Carry an inductive safety switch that watches a tilting steel frame. If the frame swings too far, its steel leaves the switch and the machine stops.

Measure y backward from the switch's sensing face, and x sideways from its middle.

- The switch is a 40 x 40 mm housing, 66 mm long and 0.22 kg, lying on a level seat. Two M5 screws hold it at x = ±10, y = 46, entered from above through 8 mm of housing.
- The frame's steel passes at y = -10.
- Steel beside the sensing head can upset it: keep the first 20 mm behind the sensing face free.
- A steel column offers a flat upright face at y = 220, from x = -75 to 200.
- Someone may lean on the switch with 200 N.
- Needed: 200 a year.

The bracket is one flat plate of 12 mm S355, laser cut and welded edge-on to the column. A bent or built-up bracket would bring nothing here, since seat and column are square to each other.

The plate starts at y = 28, so it ends 28 mm short of the sensing face. There it is 52 mm wide, enough for the 40 mm housing. It widens to 100 mm at the column, where the bending is greatest: 200 N x 220 mm on a 100 x 12 mm section gives 18 MPa.

The two M5 holes are tapped right through the plate. The screws go in from above, and no nuts have to be held underneath. They are drilled in a jig, because their place sets the 10 mm gap to the frame.

The part in OpenSCAD (millimetres):

```openscad
// Switch bracket. It ends short of the switch's sensing head.

$fn = 96;

PLATE = 12;
COLUMN_FRONT = 400;
CRADLE_DEEP = 170;
SWITCH_GAP = 10;
SWITCH_SCREWS = [[-10, 46], [10, 46]];
SWITCH_SCREW_D = 5;
SWITCH_Y = CRADLE_DEEP + SWITCH_GAP;

root = COLUMN_FRONT - SWITCH_Y;
root_half = 50;
tip = 28;
tip_half = 26;
tip_radius = 5;
eps = 0.1;

function arc(centre, radius, from, to, steps = 24) =
    [for (k = [0:steps])
        let (a = from + (to - from) * k / steps)
        centre + radius * [cos(a), sin(a)]];

// A tapered outline, wide at the root, with its two tip corners rounded.
module outline() {
    slant = atan((root_half - tip_half) / (root - tip));
    x = tip_half - tip_radius * tan((90 - slant) / 2);
    y = tip + tip_radius;
    polygon(concat(
        arc([-x, y], tip_radius, 180 + slant, 270),
        arc([x, y], tip_radius, -90, -slant),
        [[root_half, root], [-root_half, root]]
    ));
}

difference() {
    linear_extrude(PLATE) outline();

    // switch screws
    for (p = SWITCH_SCREWS)
        translate([p[0], p[1], -eps])
            cylinder(d = SWITCH_SCREW_D, h = PLATE + 2 * eps);
}
```
